A small stepper motor turns a robot's base through a toothed belt. This part carries the motor and lets the fitter tension the belt.

Measured from the motor's axis and its flange face, shaft down:
- Motor: NEMA 17, 42.3 mm square, pilot 22 mm across and 2 mm high, four M3 threads on a 31 mm square, 0.21 N m.
- Two cast bosses, M3, 31 mm to each side of the axis. Their faces are level with the motor's flange.
- The belt runs square to the line through the bosses. The motor needs at least 2 mm of adjustment each way along it.
- The pulley, of 5.1 mm pitch radius, begins 2.5 mm below the flange face.
- The housing wall, curved to 145 mm inside radius, is 32.5 mm from the axis on the side away from the belt.

Make 3,000 a year.

Motor and bosses share one face level, so a flat plate under both does the job without a bend. The pulley starts 2.5 mm below that face. I take 2 mm sheet, which leaves 0.5 mm and is as thick as the motor's pilot is high.

Laser cutting 5052-H32 makes every feature in one pass. The 22.2 mm hole centres the pilot, and four 3.4 mm holes take the motor's screws. At the bosses I cut slots of 8.4 × 3.4 mm along the belt, which give about 2.5 mm each way. The fitter slides the motor in, slips the belt on, pulls it tight and locks two screws.

The motor's torque adds 0.21 / 0.0051 = 41 N to the belt's pull, and this acts almost in the plate's plane. The outline is 74 × 44 mm: 6 mm past each boss screw, and just larger than the motor. Slid fully out, its rounded corners are still 4 mm from the curved wall.

The model, in build123d:

```python
"""Motor plate. The motor's axis is the z axis, shaft down; z = 0 is the plate's underside, and the motor's flange lies on its top, at z = 2."""

from build123d import *

MOTOR_PLATE_T = 2
MOTOR_BOSS_X = 31
MOTOR_PILOT = 22  # NEMA 14 and 17
NEMA17 = dict(side=42.3, length=25, holes=31, deep=4.5, corner=4.5, caps=(6, 7))


def square(pitch, x=0, y=0):
    return [(x + i * pitch / 2, y + j * pitch / 2) for i in (-1, 1) for j in (-1, 1)]


def motor_plate_plan():
    with BuildSketch() as plan:
        RectangleRounded(2 * MOTOR_BOSS_X + 12, 44, 6)
        Circle(MOTOR_PILOT / 2 + 0.1, mode=Mode.SUBTRACT)
        with Locations(*square(NEMA17["holes"])):
            Circle(1.7, mode=Mode.SUBTRACT)
        with Locations((-MOTOR_BOSS_X, 0), (MOTOR_BOSS_X, 0)):  # the motor slides to tension the belt
            SlotOverall(8.4, 3.4, rotation=90, mode=Mode.SUBTRACT)
    return plan.face()


with BuildPart() as plate:
    extrude(motor_plate_plan(), MOTOR_PLATE_T, dir=(0, 0, 1))

result = plate.part
```
